A quadcopter's battery lies strapped on this plate, which also closes the frame. Positions are in mm from the middle between the motors, y toward the tail.

- Six standoffs below, M2: (±21.5, ±12.75) and (±16, 46.5).
- Camera cage below, M2: (±13.5, −40.4). No battery lies ahead of y −24.
- Battery socket at (0, −29.5). Its base, 11.6 × 6.6, rises through the plate, which must lift off over it. A carrier 28 × 7.2 bears from below and a collar sits on top; M2 screws at (±10.4, −29.5) join them.
- Action-camera mount: two 3 mm holes at (±13.5, −22.3).
- A 20 mm strap, run across or lengthwise.
- Loads: 30 N down from the battery in a hard landing; 40 N up at the socket when it is unplugged.
- The battery's soft wrapping must not meet screw heads.
- 1,500 a year, used outdoors.

Screw heads under a soft battery decide the thickness. The six standoff screws are countersunk, 0.95 mm deep, and a 2 mm plate keeps 1.05 mm below the cone. The two cage screws lie ahead of the battery and have plain holes. The action-camera mount's holes are plain too, but at y −22.3 they lie 1.7 mm behind the battery's foremost limit, and screw heads there would meet its wrapping. With a mount fitted, the battery must be strapped behind it, clear of those heads.

Strength is easy by comparison. Four slots, 21 × 3.4 mm, take the strap either way and leave bridges of about 6.1 mm between their ends. Each bridge carries 7.5 N some 10 mm from its standoff, about 19 MPa. 7075-T6 sheet, laser cut, countersunk and anodised, has plenty in hand.

The socket's opening is 16 × 12.3 mm, so the plate passes over the base with room to spare. It still leaves 6 mm of land over each end of the 28 mm carrier, and the unplugging pull goes into those lands. Toward the tail there is one triangular vent a side, with a V-shaped slot and a round hole on the centre line.

CAD program (OpenSCAD, mm):

```openscad
// Top plate.

$fn = 96;

POST_X = 21.5;  // the four standoffs on the arm roots
POST_Y = 12.75;
TAIL_X = 16;  // the two at the tail
TAIL_Y = 46.5;
M2_CLEAR = 2.2;
SINK_D = 4.1;
PLATE_T = 2;
EAR_R = 3.7;
TOP_SIDE = [
    [12.5, -42.8, 1.5, 0],
    [16.3, -42.8, 1.5, 105],
    [POST_X, -POST_Y, EAR_R, 22],
    [POST_X, POST_Y, EAR_R, 80],
    [TAIL_X, TAIL_Y, EAR_R, 55]
];
TOP_NOSE_R = 45;
STRAP_L = 21;
STRAP_W = 3.4;
STRAP_X = 13.8;
STRAP_Y = 16.9;
MOUNT_D = 3;  // holes for an action camera mount
MOUNT_Y = -22.3;
TOP_VENT = [[14.3, 24, 0.9], [12.9, 35.3, 0.9], [7.6, 28.1, 0.9]];
VEE_W = 1.6;
VEE_TIP = 32.4;
VEE_END = [5.4, 38.6];
VEE_DOT = [37.5, 1.9];
SOCKET_Y = -29.5;
SOCKET_GAP = [16, 12.3, 2];
SOCKET_GAP_Y = -30.8;
CAGE_X = 13.5;
CAGE_TOP_Y = -40.4;
COLLAR_SCREW_X = 10.4;

ARC_STEPS = 32;
eps = 0.01;

function pair(x, y) = [[x, y], [-x, y]];

function angle(v) = atan2(v.y, v.x);

// Points of an arc between two normals: anticlockwise, or clockwise for a negative r. skip leaves out points at both ends.
function arc(centre, r, from, to, skip = 0) =
    let (sweep = r > 0 ? (to - from + 360) % 360 : -((from - to + 360) % 360))
    [for (i = [skip : ARC_STEPS - skip])
        let (t = from + sweep * i / ARC_STEPS)
        centre + r * [cos(t), sin(t)]];

// The normals at both ends of the edge from corner c to corner d, and the centre of a hollow one.
function span(c, d) =
    let (
        a = [c[0], c[1]],
        b = [d[0], d[1]],
        ra = c[2],
        rb = d[2],
        hollow = c[3],
        gap = norm(b - a),
        way = (b - a) / gap,
        out = [way.y, -way.x]
    )
    hollow
        ? let (
            run = (pow(ra + hollow, 2) - pow(rb + hollow, 2) + pow(gap, 2)) / (2 * gap),
            centre = a + way * run + out * sqrt(pow(ra + hollow, 2) - pow(run, 2))
        )
        [angle(centre - a), angle(centre - b), centre]
        : let (
            lean = (ra - rb) / gap,
            n = angle(way * lean + out * sqrt(1 - pow(lean, 2)))
        )
        [n, n];

// The points round corners [x, y, r, hollow] in anticlockwise order. A negative r is an inside corner; hollow joins a corner to the next by a concave arc.
function outline(corners) =
    let (
        n = len(corners),
        spans = [for (i = [0 : n - 1]) span(corners[i], corners[(i + 1) % n])]
    )
    [for (i = [0 : n - 1])
        let (
            c = corners[i],
            s = spans[i],
            enter = spans[(i + n - 1) % n][1]
        )
        each concat(
            arc([c[0], c[1]], c[2], enter, s[0]),
            c[3] ? arc(s[2], -c[3], s[0], s[1], skip = 1) : []
        )];

// The corners of the +x side, nose to tail, and their mirror image.
function both_sides(side, nose = 0) = concat(
    side,
    [for (i = [len(side) - 1 : -1 : 0])
        [-side[i][0], side[i][1], side[i][2], i > 0 ? side[i - 1][3] : nose]]
);

POSTS = concat(pair(POST_X, -POST_Y), pair(POST_X, POST_Y));
TAIL_POSTS = pair(TAIL_X, TAIL_Y);
NOSE_SCREWS = pair(CAGE_X, CAGE_TOP_Y);
COLLAR_SCREWS = pair(COLLAR_SCREW_X, SOCKET_Y);

module slot(length, width) {
    hull()
        for (s = [-1, 1])
            translate([s * (length - width) / 2, 0])
                circle(d = width);
}

module rounded_rectangle(x, y, r) {
    offset(r = r)
        square([x - 2 * r, y - 2 * r], center = true);
}

module hole(d) {
    translate([0, 0, -eps])
        cylinder(d = d, h = PLATE_T + 2 * eps);
}

module countersunk_hole(d, sink_d) {
    depth = (sink_d - d) / 2;
    hole(d);
    translate([0, 0, PLATE_T - depth])
        cylinder(r1 = d / 2, r2 = sink_d / 2 + eps, h = depth + eps);
}

module plate_profile() {
    difference() {
        polygon(outline(both_sides(TOP_SIDE, TOP_NOSE_R)));
        for (p = pair(STRAP_X, 0))
            translate(p) rotate(90) slot(STRAP_L, STRAP_W);
        for (y = [STRAP_Y, -STRAP_Y])
            translate([0, y]) slot(STRAP_L, STRAP_W);
        translate([0, SOCKET_GAP_Y])
            rounded_rectangle(SOCKET_GAP[0], SOCKET_GAP[1], SOCKET_GAP[2]);
        for (s = [1, -1])
            scale([s, 1]) polygon(outline(TOP_VENT));
        polygon(outline([
            [0, VEE_TIP, VEE_W / 2],
            [VEE_END.x, VEE_END.y, VEE_W / 2],
            [0, VEE_TIP + 2.2, -0.6],
            [-VEE_END.x, VEE_END.y, VEE_W / 2]
        ]));
    }
}

module plate() {
    difference() {
        linear_extrude(PLATE_T) plate_profile();
        for (p = concat(POSTS, TAIL_POSTS))
            translate(p) countersunk_hole(M2_CLEAR, SINK_D);
        for (p = concat(NOSE_SCREWS, COLLAR_SCREWS))
            translate(p) hole(M2_CLEAR);
        for (p = pair(CAGE_X, MOUNT_Y))
            translate(p) hole(MOUNT_D);
        translate([0, VEE_DOT[0]]) hole(VEE_DOT[1]);
    }
}

plate();
```
